Inside a closed battery module, the first and the last cell each have to be connected to a terminal in the front panel, with 157 A flowing, or 180 A when the cells are nearly empty. From the centre of the cell's aluminium pole, 16 mm wide, the terminal's M8 thread lies 117 mm forward and 24 mm outward, in a tinned tongue 28 mm wide at the same height; one side of the module mirrors the other. The earthed steel front stands 34 mm beyond the thread and needs 11 mm of air to anything live; plan for 19,200 a year.

Pole and terminal are level, so a flat, straight bar joins them if it lies 11.6° askew. The same bar serves both sides of the module, with either face up.

It is aluminium 1350, which welds to the aluminium pole, pierced and blanked in one stroke of a compound die.

The bar is 40 x 2.5 mm. Its weakest section is at the 9 mm bolt hole, where 31 x 2.5 = 78 mm² carries 180 A at 2.3 A/mm².

The holes are 119.5 mm apart, and the bar runs 15 mm past each. That covers the pole, gives the bolt's washer a full seat and still leaves 17 mm of air to the steel front. A 4 mm hole shows the welder where the pole is. The bolted end stays bare and is brushed under joint compound.

The model, in OpenSCAD:

```openscad
// Output bar. From the first cell's pole at the origin, along y to the terminal.

$fn = 96;

function pair(apart, middle = 0) = [middle - apart / 2, middle + apart / 2];
function row(count, pitch, middle = 0) =
    [for (k = [0 : count - 1]) middle + (k - (count - 1) / 2) * pitch];

TERMINAL_X = pair(112);
TERMINAL_BOLT_Y = 34;
CELL_T = 71.7;
POLE_PITCH = 123;
CELLS_IN_ROW = 8;
CELL_X = pair(187);
SPACER_T = 8;
STACK_Y = 430;
CELL_PITCH = CELL_T + SPACER_T;
CELL_Y = row(CELLS_IN_ROW, CELL_PITCH, STACK_Y);
INNER_POLE = pair(POLE_PITCH, CELL_X[1])[0];
LINK_W = 40;
LINK_T = 2.5;
LINK_OVER = 15;
LINK_R = 5;
SIGHT_HOLE = 4;
CLEAR_M8 = 9;

eps = 0.01;

length = norm([TERMINAL_X[1], TERMINAL_BOLT_Y] - [INNER_POLE, CELL_Y[0]]);

module rounded_rectangle(w, h, r) {
    offset(r = r)
        square([w - 2 * r, h - 2 * r], center = true);
}

module drill(spot, d) {
    translate([spot[0], spot[1], -eps])
        cylinder(d = d, h = LINK_T + 2 * eps);
}

difference() {
    linear_extrude(height = LINK_T)
        translate([0, length / 2])
            rounded_rectangle(LINK_W, length + 2 * LINK_OVER, 2 * LINK_R);
    drill([0, 0], SIGHT_HOLE);
    drill([0, length], CLEAR_M8);
}
```
